Design the inner end of a folding rotor arm. Datum: its level pivot, an M3 bolt in two pressed-in bearings with 5 mm sleeves. Cheeks stand 33 mm apart; the bearings' discs need 1.5 mm a side. The arm is a 25 mm tube with a 0.5 mm wall, rising 4° outward, its axis 17 mm above the pivot.

Spread, the arm is stopped by a fixed block: a front face 7.7 mm inboard, leaning 5° inboard as it rises, from 30.5 to 32.8 mm up and 30 mm wide, and a level top at 32.8 mm. An M4 thumb screw enters that top 24.5 mm inboard. Folded plumb, the arm rests on a nose 21 mm below the pivot and 0.9 mm outboard of it, whose face tilts 12° upward.

Proof thrust is 48 N, 262 mm out, so 400 N on the block; a knock when folded puts 540 N on the nose. Motor leads run through. The tube must not turn or slip. 12,000 a year.

One piece has to be hinge, clamp, stop and lock, so it is moulded in PA6-GF30 with side cores.

The barrel holds the tube over 48.5 mm. Its seat is bored 25.1 mm after moulding and slit 0.5 mm wide on both sides. Two M2.5 screws in gusseted ears close it, and a blind rivet on top keeps the tube from turning. Behind the tube a 22 mm way passes the leads.

The pivot runs through a solid knuckle, 10 mm across and reamed 5 mm. The flat back face meets the block: 400 / (30 x 2.3) = 6 MPa. A ribbed tongue, 4.2 mm thick, reaches back over the block's top, with a 5.5 mm hole for the thumb screw.

Above and below the barrel the body is a wedge of 1.5 mm ribs, which avoids thick nylon. A pad across the lower ribs, leaning 12°, lands on the nose.

The part in CadQuery (millimetres):

```python
"""Arm root. X runs outward along the tube's axis and Z square to it; the pivot lies at x = 0, z = -17, and the tube is drawn level, without its rise of 4 degrees."""

import math
import cadquery as cq

DIHEDRAL = 4
PIVOT_UP = 4.5  # of the pivot above the frame's lower plate, from which PAD_TOP counts too
AXIS_UP = 17  # from the pivot to the tube's axis
DRAFT = 1
TUBE_D, TUBE_WALL = 25, 0.5  # the arm's tube
TUBE_PLAY = 0.1  # of a bored seat with two slits, before it is clamped
M25_CLEAR = 2.7
SEAT_Z, SEAT_AF, SEAT_H, SEAT_WELL = 2.7, 5.15, 2.1, 6.2  # a seat takes an M2.5 nut or a cap head alike
LUG_R, LUG_H = 4.3, SEAT_Z + SEAT_H
EAR_Y, EAR_FOOT, EAR_RISE = 16.8, (5.4, 5.2), 3.2  # a clamp ear: its screw from the tube's axis, half width and depth of its foot, height of its gussets
SLIT_W, SAW_D = 0.5, 100  # slits are sawn so narrow that the ears meet before they are overstrained
CHEEK_GAP = 33
PAD_TOP = 37.3
KNOB_X = -24.5
KNUCKLE_BORE = 5
ROOT_HALF, ROOT_DRAFT = 15.1, 0.5
ROOT_BACK, ROOT_TOP, ROOT_LOW = (-5.6, -5), 20.3, -19
ROOT_KNEE, ROOT_NECK, ROOT_END = 1, 30, 46.5
ROOT_BELLY = (14, -17)
KNUCKLE_R, KNUCKLE_HALF = 5, 14.9
ROOT_POCKET, ROOT_POCKET_END = [(7.6, -12), (13.4, -12), (13.4, -5)], 3.5  # cored from the back, between knuckle and barrel
BARREL_R, BEAD_R, BEAD_L = 14.2, 14.9, 4.5
FLANK_Z = (5, -7.5)  # where the side walls end at the neck
RIB_T, RIB_STEP, RIB_FLOOR = 1.5, 5.7, 8.5
TUBE_STOP, ROOT_BORE, WIRE_BORE = -2, TUBE_D + TUBE_PLAY, 22  # bored
ROOT_EAR, SLIT_FROM = 41, 24
RIVET_X, RIVET_BOSS, RIVET_HOLE = 35, 5.6, 2.6  # keeps the tube from turning
BLIND_RIVET_GRIP = 2.3  # root and tube wall
RIVET_SEAT = TUBE_D / 2 - TUBE_WALL + BLIND_RIVET_GRIP
HEEL_X, HEEL_Z, HEEL_W, HEEL_LEAN = (19, 23), -16.1, 18.6, 12  # a pad across the ribs, 21 mm from the pivot, on which the folded arm rests
KNOB_HOLE = 5.5
TONGUE_T, TONGUE_R, TONGUE_RIM, TONGUE_HUB, TONGUE_POCKET = 4.2, 12.8, 1.5, 4.8, 2
SPOKES = (0, 60, 120)


def tan(angle):
    return math.tan(math.radians(angle))


def polar(centre, r, angle):
    a = math.radians(angle)
    return centre[0] + r * math.cos(a), centre[1] + r * math.sin(a)


def block(x, z, length, width, height, widen):
    """A drafted block that stands on z, centred on x, and widens towards its far end."""
    grow = 2 * abs(height) * tan(widen)
    return (
        cq.Workplane("XY", origin=(x, 0, z))
        .rect(length, width)
        .workplane(offset=height)
        .rect(length + grow, width + grow)
        .loft()
    )


def both_seats():
    """The room of a clamp screw: clearance hole, hexagon seats and the wells over them."""
    well = 22
    seat = (
        cq.Workplane("XY")
        .circle(M25_CLEAR / 2)
        .extrude(SEAT_Z)
        .union(
            cq.Workplane("XY", origin=(0, 0, SEAT_Z))
            .polygon(6, SEAT_AF / math.cos(math.radians(30)))
            .extrude(SEAT_H)
        )
        .union(cq.Solid.makeCone(SEAT_WELL / 2, SEAT_WELL / 2 + well * tan(DRAFT), well, cq.Vector(0, 0, LUG_H)))
    )
    return seat.mirror("XY", union=True)


def ear():
    """Both halves of a clamp ear round the screw's axis, before it is slit: it widens and rises towards the barrel, which lies at -y."""
    half, deep = EAR_FOOT
    part = (
        cq.Workplane("XY")
        .moveTo(*polar((0, 0), LUG_R, 12))
        .threePointArc((0, LUG_R), polar((0, 0), LUG_R, 168))
        .lineTo(-half, -deep)
        .lineTo(half, -deep)
        .close()
        .extrude(LUG_H + EAR_RISE, taper=2 * DRAFT)
    )
    over = (
        cq.Workplane("YZ")
        .polyline([(LUG_R, LUG_H), (-1, LUG_H), (-deep, LUG_H + EAR_RISE), (-deep, 2 * LUG_H), (LUG_R, 2 * LUG_H)])
        .close()
        .extrude(half, both=True)
    )
    return part.cut(over).mirror("XY", union=True)


def at_ears(part):
    """The part at both ears beside the barrel."""
    part = part.translate((ROOT_EAR, EAR_Y, 0))
    return part.union(part.rotate((0, 0, 0), (1, 0, 0), 180))


ARM_FRAME = cq.Location((0, 0, PIVOT_UP), (0, 1, 0), -DIHEDRAL) * cq.Location((0, 0, AXIS_UP))  # the arm on the frame: x outward from the pivot, z up from the lower plate
PAD_FRAME = ARM_FRAME.inverse * cq.Location((KNOB_X, 0, PAD_TOP))  # the lock's seat, seen from the arm


def root_section(x, top, low):
    """The root across the tube at x; top and low give its height at each rib."""
    ribs = [(k - 1.5) * RIB_STEP for k in range(4)]
    side = lambda z: ROOT_HALF - abs(z) * tan(ROOT_DRAFT)
    up, down = top(ROOT_HALF), low(ROOT_HALF)
    points = [(ROOT_HALF, 0), (side(up), up), *[(y, top(y)) for y in ribs[::-1]], (-side(up), up),
              (-ROOT_HALF, 0), (-side(down), down), *[(y, low(y)) for y in ribs], (side(down), down)]
    return cq.Wire.makePolygon([cq.Vector(x, y, z) for y, z in points], close=True)


def root_bore():
    """What the side core and the boring bar leave: tube seat with a lead-in, and wire way."""
    back = ROOT_BACK[0] - 1
    return (
        cq.Workplane("XY")
        .polyline([
            (back, 0), (ROOT_END, 0), (ROOT_END, ROOT_BORE / 2 + 0.4), (ROOT_END - 0.6, ROOT_BORE / 2),
            (TUBE_STOP, ROOT_BORE / 2), (TUBE_STOP, WIRE_BORE / 2), (back, WIRE_BORE / 2 - 0.1),
        ])
        .close()
        .revolve(360, (0, 0, 0), (1, 0, 0))
    )


HEEL_FRAME = cq.Location((sum(HEEL_X) / 2, 0, HEEL_Z), (0, 1, 0), -HEEL_LEAN)  # the heel's face; z points into the root


def tongue():
    """The ribbed tongue, which lies on the lock block at the dihedral angle."""
    x, _, z = PAD_FRAME.toTuple()[0]
    half = ROOT_HALF - ROOT_TOP * tan(ROOT_DRAFT) - 0.2
    front = ROOT_BACK[1] + 0.8
    plan = (
        cq.Workplane("XY", origin=(0, 0, AXIS_UP - 3))
        .moveTo(*polar((x, 0), TONGUE_R, 96))
        .threePointArc((x - TONGUE_R, 0), polar((x, 0), TONGUE_R, 264))
        .lineTo(front, -half)
        .lineTo(front, half)
        .close()
        .extrude(12, taper=DRAFT)
    )
    layer = cq.Workplane(cq.Plane(PAD_FRAME)).rect(4 * TONGUE_R, 4 * TONGUE_R).extrude(TONGUE_T)

    pockets = cq.Sketch().push([(x, 0)]).circle(TONGUE_R - TONGUE_RIM).circle(TONGUE_HUB, mode="s")
    for angle in SPOKES:
        pockets = pockets.rect(2 * TONGUE_R, RIB_T, angle=angle, mode="s")
    pockets = pockets.reset()
    for s in (1, -1):
        corners = [(front - 1.6, s * (half - TONGUE_RIM)), (x + 6.5, s * (TONGUE_R - 0.7)), (front - 1.6, s * 4)][::s]
        pockets = pockets.polygon([*corners, corners[0]])
    pockets = pockets.reset().vertices().fillet(0.6).reset()

    return plan.intersect(layer).cut(
        cq.Workplane("XY", origin=(0, 0, z + TONGUE_T - TONGUE_POCKET)).placeSketch(pockets).extrude(TONGUE_T)
    )


def root_pockets():
    outline = cq.Sketch().polygon([*ROOT_POCKET, ROOT_POCKET[0]]).vertices().fillet(0.8).reset()
    return (
        cq.Workplane("YZ", origin=(ROOT_BACK[0] - 1, 0, 0))
        .placeSketch(outline)
        .extrude(ROOT_POCKET_END - ROOT_BACK[0] + 1, taper=DRAFT)
        .mirror("XZ", union=True)
    )


def root_moulding():
    barrel = lambda y, flank: flank if abs(y) == ROOT_HALF else math.copysign(math.sqrt(BARREL_R ** 2 - y ** 2) - 0.3, flank)
    neck = [lambda y, flank=flank: barrel(y, flank) for flank in FLANK_Z]
    share = (ROOT_BELLY[0] - ROOT_KNEE) / (ROOT_NECK - ROOT_KNEE)
    sections = [
        *[root_section(x, lambda y: ROOT_TOP, lambda y: ROOT_LOW) for x in (ROOT_BACK[0], ROOT_KNEE)],
        root_section(ROOT_BELLY[0], lambda y: ROOT_TOP + share * (neck[0](y) - ROOT_TOP), lambda y: ROOT_BELLY[1]),
        root_section(ROOT_NECK, *neck),
    ]
    root = cq.Workplane(obj=cq.Solid.makeLoft(sections, True))

    knuckle = (
        cq.Workplane("XZ")
        .moveTo(*polar((0, -AXIS_UP), KNUCKLE_R, 185))
        .threePointArc((0, -AXIS_UP - KNUCKLE_R), polar((0, -AXIS_UP), KNUCKLE_R, 355))
        .lineTo(KNUCKLE_R + 0.2, 3 - AXIS_UP)
        .lineTo(-KNUCKLE_R - 1, 3 - AXIS_UP)
        .close()
        .extrude(KNUCKLE_HALF, both=True)
    )
    root = root.union(knuckle)

    # between the ribs, above and below the barrel
    for way, start in ((1, TUBE_STOP - 1), (-1, KNUCKLE_R + 0.5)):  # below, they stop short of the solid knuckle
        end = ROOT_NECK + 2
        slot = block((start + end) / 2, way * RIB_FLOOR, end - start, RIB_STEP - RIB_T - 0.2, way * ROOT_TOP, ROOT_DRAFT)
        for k in range(-2, 3):
            root = root.cut(slot.translate((0, k * RIB_STEP, 0)))

    heel = block(sum(HEEL_X) / 2, -RIB_FLOOR + 0.5, HEEL_X[1] - HEEL_X[0], HEEL_W, HEEL_Z, -DRAFT)
    root = root.union(heel.intersect(cq.Workplane(cq.Plane(HEEL_FRAME)).rect(50, 50).extrude(20)))

    # barrel and bead
    root = root.union(
        cq.Workplane("XY")
        .polyline([
            (ROOT_BACK[0], 0), (ROOT_END, 0), (ROOT_END, BEAD_R), (ROOT_END - BEAD_L, BEAD_R),
            (ROOT_END - BEAD_L - 0.7, BARREL_R), (ROOT_BACK[0], BARREL_R),
        ])
        .close()
        .revolve(360, (0, 0, 0), (1, 0, 0))
    )
    root = root.union(at_ears(ear()))
    rivet = cq.Workplane("XY", origin=(RIVET_X, 0, RIVET_SEAT))
    root = root.union(rivet.circle(RIVET_BOSS / 2).extrude(-1))

    back = cq.Plane(
        origin=(ROOT_BACK[1], 0, -AXIS_UP),
        xDir=(0, 1, 0),
        normal=(ROOT_TOP + AXIS_UP, 0, ROOT_BACK[1] - ROOT_BACK[0]),
    )
    root = root.cut(cq.Workplane(back).rect(100, 100).extrude(-10))
    root = root.union(tongue())

    root = root.cut(at_ears(both_seats()))
    rivet = cq.Workplane("XY", origin=(RIVET_X, 0, RIVET_SEAT))
    root = root.cut(rivet.circle(RIVET_HOLE / 2).extrude(2 * BLIND_RIVET_GRIP, both=True))
    return root.cut(root_bore()).cut(root_pockets())


knuckle_bore = cq.Workplane("XZ", origin=(0, 0, -AXIS_UP)).circle(KNUCKLE_BORE / 2).extrude(CHEEK_GAP / 2, both=True)
knob_hole = cq.Workplane(cq.Plane(PAD_FRAME)).circle(KNOB_HOLE / 2).extrude(1.5 * TONGUE_T, both=True)
# what the slitting saw takes
saw_cut = cq.Workplane("XY", origin=(SLIT_FROM + SAW_D / 2, 0, 0)).circle(SAW_D / 2).extrude(SLIT_W / 2, both=True)

result = root_moulding().cut(knuckle_bore).cut(knob_hole).cut(saw_cut)
```
